A drone motor's rotor carries 18 radial fan vanes, 2 mm thick and reaching 61.5 mm from the axis, and this part closes their open tops so that air leaves only at the rim. It fits over a 19.96 mm pilot on the axis and is clamped between the rotor and a propeller hub by four M4 screws on a 35 mm circle, at 45° to the hub's long axis; a folded propeller blade passes 3.7 mm above the vane tops. It turns at up to 3,000 rpm with 21 N m passing through the clamped joint, works in spray and dust, and is balanced with the rotor after fitting; 1,600 are needed a year.

Closing the channels takes only a flat plate, so the lid is laser-cut from aluminium 5052-H32 sheet and needs no tool. It is 1.5 mm thick, and the folded blade passes 2.2 mm above it; the hub stands on the lid, so another thickness would not change that gap. Sheet also gives an even thickness under the hub, which keeps the propeller square to the shaft.

At 126 mm across, the disc covers the vanes fully and overhangs them by 1.5 mm. It is bonded to their tops, so it cannot flutter between them.

The 20.3 mm bore is an easy fit on the pilot. It can put the 49 g disc 0.17 mm off centre, about 8 g mm, and balancing after fitting takes that out. Four 4.5 mm holes clear the hub's screws.

CAD program (build123d, mm):

```python
"""Fan lid."""

import math
from build123d import *

PILOT_D = 20
LID_D, LID_T = 126, 1.5
HUB_PCD = 35
CLEARANCE = {2: 2.2, 2.5: 2.9, 3: 3.4, 4: 4.5, 5: 5.5, 6: 6.6}


def polar(r, angle):
    return r * math.cos(math.radians(angle)), r * math.sin(math.radians(angle))


HUB_SCREWS = [polar(HUB_PCD / 2, 45 + 90 * k) for k in range(4)]


def lid_outline():
    with BuildSketch() as outline:
        Circle(LID_D / 2)
        Circle(PILOT_D / 2 + 0.15, mode=Mode.SUBTRACT)
        with Locations(*HUB_SCREWS):
            Circle(CLEARANCE[4] / 2, mode=Mode.SUBTRACT)
    return outline.sketch


with BuildPart() as lid:
    extrude(lid_outline(), LID_T)

result = lid.part
```
